In the side frames of a mobile packing machine, this piece joins two horizontal rails at different heights. Both rails are 50 mm square; taking the lower rail's axis as zero, the upper one lies at 140 mm, and the two leave the piece in opposite directions at right angles to it. In the worst position a wheel pushes up with 2.1 kN, 260 mm to the side of the piece's axis, in a humid room with daily rinsing, and 72 pieces are needed a year.

The wheel load puts 2,100 x 260 = 546 N m into the post, so bending decides the section. I use 304 square tube, 50 x 50 x 1.5 mm, which meets the rails flush on all faces. Bending gives 546,000 / 4,430 = 123 MPa and the direct load another 7 MPa, below the 210 MPa yield.

The post is sawn from stock tube and TIG welded. Both ends are cut at 45 degrees and the cuts are parallel, because one rail arrives from each side. The centre line is 140 mm long. The mitres close both tube ends, so the corners need no caps and no open end collects rinse water.

The part in CadQuery (millimetres):

```python
"""Drop post, laid along X: x = 0 is on the upper rail's axis, and X points down to the lower rail."""

import math
import cadquery as cq


def tan(degrees):
    return math.tan(math.radians(degrees))


TUBE, LIGHT_WALL, CORNER = 50, 1.5, 3
LOW_Z = 125
STUB_Z = 265


def tube(length, start=0, end=0, w=TUBE, h=TUBE, wall=LIGHT_WALL):
    """Box tube along X; its ends are bevelled about the centre line."""
    section = cq.Workplane("YZ", origin=(-h, 0, 0))
    outer = section.rect(w, h).extrude(length + 2 * h).edges("|X").fillet(CORNER)
    inner = (
        section.rect(w - 2 * wall, h - 2 * wall)
        .extrude(length + 2 * h)
        .edges("|X")
        .fillet(CORNER - wall)
    )
    bevels = (
        cq.Workplane("XZ")
        .polyline([
            (-h * tan(start), -h),
            (length - h * tan(end), -h),
            (length + h * tan(end), h),
            (h * tan(start), h),
        ])
        .close()
        .extrude(w, both=True)
    )
    return outer.cut(inner).intersect(bevels)


result = tube(STUB_Z - LOW_Z, -45, -45, wall=LIGHT_WALL)
```
